A stay from the engine steadies the top of a generator set's radiator through a rubber buffer, 30 mm in diameter with an M6 stud, and this lug joins the buffer to the radiator's side plate. Taking the stud's axis as datum, the side plate's flange is of 1.5 mm DC01 sheet, begins 9 mm toward the core and is flat for 14 mm; on the same face of that flange the fan's shroud ends 18 mm below the axis but rises past it from 25 mm toward the core on, with a radius of 8 mm in the inside corner between, and the radiator's upper tray begins 29 mm above it. A fore-and-aft shove of 1 g on 20 kg of radiator, 250 mm above its lower mounts with the stay 410 mm above them, gives 196 × 250 / 410 = 120 N along the stud; 400 lugs a year, in dust and engine vibration.

The force of 120 N acts along the stud, so it bends the lug over the edge of the side plate, 9 mm away. I cut the lug flat by laser from 3 mm S235 and weld it to the flange. At that edge it is 40 mm high, and the stress is 120 × 9 / (40 × 3² / 6) = 18 MPa, which is low.

The flange behind it is the weak place. Where its flat ends, 23 mm from the stud, 40 mm of the 1.5 mm sheet carries 120 × 23 / (40 × 1.5² / 6) = 184 MPa, and DC01 is only sure to hold 140 MPa before it yields. I therefore ask the side plate's designer for 2.5 mm sheet, with the extra 1 mm on the face away from the lug and the screws through its flanges 2 mm longer: that brings the stress down to 120 × 23 / (40 × 2.5² / 6) = 66 MPa. The lug keeps its shape and place on the thicker plate, and isn't to be welded to one of 1.5 mm.

The height makes use of the room there is: 16 mm down, 2 mm clear of the shroud, and 24 mm up, 5 mm short of the tray. A long seam matters more on the thin flange than in the lug itself. Toward the core the lug reaches 24 mm from the stud, 1 mm short of the shroud's side, and so covers 15 mm of the flange. Its lower corner there is rounded by 6 mm, to stay 1 mm clear of the shroud's inside corner too. This edge has no room for a weld bead: the long seam runs behind the lug, along the flange's free edge, with a bead of 1.5 mm across the top and the bottom.

On the free side it ends 15 mm from the stud, level with the buffer's rim, and its corners are rounded by 12 mm.

The part in FreeCAD (millimetres):

```python
"""Stay ear. The origin is at the buffer's stud."""

import FreeCAD as App
import Part
from FreeCAD import Vector

FORE = Vector(1, 0, 0)
CLEAR = {3: 3.4, 4: 4.5, 5: 5.5, 6: 6.6, 8: 9, 10: 11, 12: 13.5}
LUG_T = 3


def corner(shape, y, z):
    """The edge along x at a corner of the ear."""
    return [e for e in shape.Edges
            if abs(e.CenterOfMass.y - y) < 1e-4 and abs(e.CenterOfMass.z - z) < 1e-4]


ear = Part.makeBox(LUG_T, 39, 40, Vector(-LUG_T, -15, -16))
ear = ear.makeFillet(12, corner(ear, -15, -16) + corner(ear, -15, 24))
ear = ear.makeFillet(6, corner(ear, 24, -16))

hole = Part.makeCylinder(CLEAR[6] / 2, LUG_T + 2, Vector(-LUG_T - 1, 0, 0), FORE)

result = ear.cut(hole)
Part.show(result)
```
